Please design the lower frame plate of a hand shear for sheet metal. It carries the fixed blade and stands on two feet. Lengths run from the frame's front, heights from the bench, depths from the upper blade's guide face.

- Feet: 6 mm thick, 60 mm wide, centred at 30 and 430 mm.
- Fixed blade: 300 mm long from the front, from 60 to 105 mm high. The back of its shim must lie flat at depth 22.7. Three M10 screws at 50, 150 and 250 mm, 82.5 high.
- Ledge, which takes the fixed blade's downward load: welded to this plate's face at depth 21.5, from 35 to 265 mm, 48 to 60 mm high, 8 mm thick.
- Neck, which joins this plate to the upper frame: from 318 to 460 mm, its face against this plate at depth 21.5, its sheet shelf 103.5 high.

Cut sheet slides rearwards over the top onto that shelf and must not catch. Downward load on the blade: 19 kN, 25 mm from the front, or 42 kN at 213 mm. Indoor workshop, oil and swarf. 2,000 a year.

The plate is a cantilever from the neck. With 20 mm S355, 92 mm deep, 19 kN at 293 mm gives about 197 MPa, well under yield; 42 kN at 105 mm gives less.

It is laser cut and welded into the frame. Only then is the blade's seat milled, 1.2 mm deep, so that welding cannot pull it out of line. The seat runs out at the front and top. Its rear corner has a 10 mm radius for the cutter and begins at the blade's end. The three 11 mm holes clear the M10 screws.

The top edge lies at 98 mm, 7 below the cutting edge, so sheet rests on the blade and not on the frame. From 302 to 318 mm it climbs to the shelf at 103.5. The foot of that slope is blended with a 32 mm radius, so the leading edge of a sheet rides up. The front top corner is rounded by 3 mm.

The model, in CadQuery:

```python
"""Web.

x is the length from the frame's front and y the height from the bench.
z = 0 is the plate's back, at depth 41.5; z runs toward the blades, against the depth.
"""

import cadquery as cq

BODY_L = 460
NECK_T = 20
WEB_T = 20
SKIM = 1.5  # milled off the upper blade's guide face after welding
WEB_TOP, WEB_R = 98, 3
SHELF_Z = 103.5
SHELF_LEAD = 16
WEDGE_X = 318
FOOT_T = 6
BLADE_T, LOWER_T = 12.5, 9.5  # upper and lower blade
BLADE_GAP = 0.2
SHIM_T = 0.5
SEAT_R = 10  # corner of the milled seat in the web
LOWER_L, LOWER_H, EDGE_Z = 300, 45, 105
SCREW_PITCH = 100
SCREW_HOLE_D = 11

LOWER_Y = BLADE_T + BLADE_GAP
SEAT_Y, WEB_Y = LOWER_Y + LOWER_T + SHIM_T, SKIM + NECK_T
SEAT_Z = EDGE_Z - LOWER_H
LOWER_AT = (LOWER_L / 2, SEAT_Z + LOWER_H / 2)
SCREWS = [(LOWER_AT[0] + i * SCREW_PITCH, LOWER_AT[1]) for i in (-1, 0, 1)]

web = (
    cq.Workplane("XY")
    .polyline([
        (0, FOOT_T),
        (BODY_L, FOOT_T),
        (BODY_L, SHELF_Z),
        (WEDGE_X, SHELF_Z),
        (WEDGE_X - SHELF_LEAD, WEB_TOP),
        (0, WEB_TOP),
    ])
    .close()
    .extrude(WEB_T)
)
web = web.edges(cq.selectors.NearestToPointSelector((0, WEB_TOP, WEB_T / 2))).fillet(WEB_R)
web = web.edges(
    cq.selectors.NearestToPointSelector((WEDGE_X - SHELF_LEAD, WEB_TOP, WEB_T / 2))
).fillet(2 * SHELF_LEAD)

# the lower blade's seat
seat_depth = SEAT_Y - WEB_Y
seat = (
    cq.Workplane("XY")
    .box(LOWER_L + 2 * SEAT_R, 2 * LOWER_H, seat_depth, centered=False)
    .edges("|Z")
    .fillet(SEAT_R)
    .translate((-SEAT_R, SEAT_Z, WEB_T - seat_depth))
)
screw_holes = cq.Workplane("XY").pushPoints(SCREWS).circle(SCREW_HOLE_D / 2).extrude(WEB_T)

result = web.cut(seat).cut(screw_holes)
```
